Design the board that closes the foot of a cabinet at the front. It is seen from the room, so no fixing may show. Floors may rise a few millimetres in the middle.

From the centre line at floor level, on the board's rear face:

- A rail behind it is 18 thick, and 3.5 x 30 screws come through it at x = 0 and ±280, z = 64.
- Side plinths, 93 high, butt on the rear face with their outer sides at x = ±398. Their end grain must be covered.
- Doors swing out above, lower edges at z = 100.
- The cabinet's top reaches 20 mm ahead of the rear face, and the plinth must stay behind that line.
- The carton takes 900 mm.

If the loaded cabinet leans forward, up to 750 N comes up through the plinth's underside. The posts stand on the floor directly behind it. Yearly number: 10,000.

A straight lower edge would ride on a hump in the floor. I cut a shallow arch, 586 mm wide and 29 mm high, so the board stands on a foot 109 mm long at each end. Over the middle of the arch 64 mm of wood remains.

The board is 804 mm long, which carries it 4 mm past each side plinth and hides the end grain. At 93 mm it is level with the side plinths, and the doors pass 7 mm above it. At 18 mm thick it stays 2 mm behind the top's edge.

The three pilots are drilled from the rear, 12.5 mm deep, so the front keeps 5.5 mm of closed wood. Shared evenly, 750 N puts 250 N of shear on each screw. A load at one end is less kind, but if the plinth slips, the posts behind take over.

It is planed pine with 2 mm rounded edges. The router cuts arch and pilots in one set-up, face down.

CAD program (OpenSCAD, mm):

```openscad
// Front plinth. The origin is on the centre line at floor level, midway through the thickness: the rear face is at y = 9.

$fn = 96;
eps = 0.01;

STRIP_T = 18;
PLINTH_W = 804;
PLINTH_H = 93;
PLINTH_EASE = 2;
ARCH_SPAN = 586;
ARCH_RISE = 29;
ARCH_R = (pow(ARCH_SPAN, 2) / 4 + pow(ARCH_RISE, 2)) / (2 * ARCH_RISE);
PLINTH_SCREW = [3.5, 30];  // diameter, length
PILOT = [[3, 2], [3.5, 2.3], [4, 2.6]];  // screw diameter, pilot diameter
PILOT_ROOM = 0.5;
RAIL_FIXING_X = [-280, 0, 280];
PLINTH_SCREW_Z = 64;

module plinth() {
    rotate([90, 0, 90])
        linear_extrude(height = PLINTH_W, center = true)
            offset(r = PLINTH_EASE)
                offset(delta = -PLINTH_EASE)
                    translate([-STRIP_T / 2, 0])
                        square([STRIP_T, PLINTH_H]);
}

// pilots in the rear face, for the screws that come through the bottom rail
module pilots() {
    d = PLINTH_SCREW[0];
    length = PLINTH_SCREW[1];
    for (x = RAIL_FIXING_X)
        translate([x, STRIP_T / 2 + eps, PLINTH_SCREW_Z])
            rotate([90, 0, 0])
                cylinder(d = lookup(d, PILOT), h = length - STRIP_T + PILOT_ROOM + eps);
}

module arch() {
    translate([0, 0, ARCH_RISE - ARCH_R])
        rotate([90, 0, 0])
            cylinder(r = ARCH_R, h = 2 * STRIP_T, center = true, $fn = 1440);
}

difference() {
    plinth();
    pilots();
    arch();
}
```
